Two links, one above and one below, swing about a fixed upright axis on a gripper's bracket. Design the pin for that axis. Heights are from the middle plane.

- The bracket has two ears in line, from 9 to 10.9 mm above and below. The upper bore is 5.0 mm, the lower one 4.5 mm.
- The pin must be fast in both ears and go in from above, with an arbor press.
- Beyond each ear sits a ball bearing with a 3 mm bore, 3 mm wide. Its inner end is at 11.9 mm. The inner ring is 4.3 mm outside, and the outer ring starts at 5.9 mm.
- An M3 lock nut, 4 mm high, must clamp each inner ring without touching the outer one.
- Each bearing loads the pin sideways with up to 62 N.
- No adjustment or greasing for 5 million swings.
- 2,000 a year.

Every surface is round about one axis, so the pin is turned from stainless 303 in one piece.

The two seats are 5.04 and 4.54 mm, each 0.04 mm tight in its ear. The smaller one passes the upper bore freely, so pressing begins only when both seats meet their ears. A collar of 6.5 mm, the bar's own diameter, stops on the upper ear. It is 1 mm thick and so puts its top face at 11.9 mm. A chamfer reduces that face to 5.1 mm, which clamps the inner ring and clears the outer one. The lower shoulder is 4.2 mm across.

The studs are 8 mm long: 3 for the bearing, 4 for the nut and 1 to stand through, so that the nut's nylon ring bears on full threads. The thread ends inside the bearing. At the shoulder, 62 N at 1.5 mm gives 35 MPa in the 2.99 mm journal.

CAD program (CadQuery, mm):

```python
"""Base pin."""

import cadquery as cq

SHEET = 1.9
PIN = 3
PIN_PITCH = 0.5
BEARING_WIDE = 3
NUT_HIGH = 4  # ISO 10511 M3
STUD_D = PIN - 0.01  # the journal, and the M3 thread beyond it
STUD_LENGTH = BEARING_WIDE + NUT_HIGH + 2 * PIN_PITCH  # two pitches stand through the nut, so that its nylon ring bears on full threads
STUD_TIP = 0.4
PIN_SEAT, COLLAR_SEAT = 4.5, 5  # reamed: the first in the lower ear, the second in the upper one
PIN_PRESS = 0.04
PIN_LEAD = (0.15, 0.4)  # radial and axial, before the lower seat; a cone twice as long leads to the upper one
COLLAR_D, COLLAR_THICK, COLLAR_CHAMFER = 6.5, 1, 0.7  # stops on the upper ear; its face touches only the inner ring
FINGER_DEEP = 18
CHEEK_Z = FINGER_DEEP / 2
LINK_BEARING_Z = CHEEK_Z + SHEET + COLLAR_THICK


def pressed_body(ear_z, low):
    """A seat for each ear, the upper one larger so that the lower passes freely, and the collar."""
    small, large, collar = (PIN_SEAT + PIN_PRESS) / 2, (COLLAR_SEAT + PIN_PRESS) / 2, COLLAR_D / 2
    (inward, along), under = PIN_LEAD, ear_z + SHEET
    top = under + COLLAR_THICK
    return [(small - inward, low), (small, low + along), (small, ear_z - 3 * along), (large, ear_z - along), (large, under),
            (collar, under), (collar, top - COLLAR_CHAMFER), (collar - COLLAR_CHAMFER, top)]


BASE_PIN = pressed_body(CHEEK_Z, -LINK_BEARING_Z)

low, high = BASE_PIN[0][1], BASE_PIN[-1][1]
body = (
    cq.Workplane("XZ")
    .polyline([(0, low), *BASE_PIN, (0, high)])
    .close()
    .revolve(360, (0, 0), (0, 1))
)
pin = (
    cq.Workplane("XY", origin=(0, 0, low - STUD_LENGTH))
    .circle(STUD_D / 2)
    .extrude(high - low + 2 * STUD_LENGTH)
    .edges("%CIRCLE")
    .chamfer(STUD_TIP)
    .union(body)
)

result = pin
```
